A plush mouse for cats needs a tail that trails behind it, stands on edge and survives being caught and pulled. Datum: the point where it leaves the fur.

- Visible length 75 to 80 mm, narrowing to a soft tip, with no wire or hard core.
- At the root it passes through the coat's back seam. The stitch line lies under the pile, 4 mm deep, and the cloth needs 6 mm beyond it for tacking.
- Behind the seam is a slot in a rigid housing, at least 3.3 mm wide and 13.2 mm high. The root should sit in it, so that the tail does not flop over.
- The toy weighs under 60 g and has a very weak drive, so the tail must be light.
- 200,000 a year, one to a toy.

A flat piece of 3 mm suede cloth does this without any sewing of its own. It is stiff enough on edge to stand out from the body, and soft everywhere. At this number a steel-rule die cuts the whole outline in one stroke.

The visible part is about 76 mm long. It is 12 mm wide at the root, still 10 mm at 50 mm, and then narrows quickly to a rounded tip. Most of the width stays near the root, where a pull and the tail's own weight bend it most.

The root runs on for about 11 mm at nearly full width: 4 mm through the pile, and the rest gives the tack its 6 mm beyond the stitch line. Its straight sides fit the housing's slot with 0.3 mm of room in thickness and 1.2 mm in height, so the slot's walls keep the tail on edge while the stitches take the pull.

CAD program (CadQuery, mm):

```python
"""Tail, lying flat, with x toward the tip. x = 0 is about 2.3 mm inside the fur, measured from where the tail leaves it."""

import cadquery as cq

SEAM_ALLOWANCE = 6  # cloth beyond each stitch line, which lies in the backing under the pile
TAIL_T = 3
TAIL_LENGTH = 78.5
TAIL_EDGE = [(0, 6), (30, 5.8), (52, 5), (69, 3.4), (77, 1.7)]  # (from the root, half width)
TAIL_TUCK = SEAM_ALLOWANCE + 3

(root, wide), (end, narrow) = TAIL_EDGE[0], TAIL_EDGE[-1]

tail = (
    cq.Workplane("XY")
    .spline(TAIL_EDGE)
    .threePointArc((TAIL_LENGTH, 0), (end, -narrow))
    .spline([(x, -y) for x, y in TAIL_EDGE])
    .polyline([(root, -wide), (-TAIL_TUCK, -wide), (-TAIL_TUCK, wide), (root, wide)])
    .wire()
    .extrude(TAIL_T)
)

result = tail
```
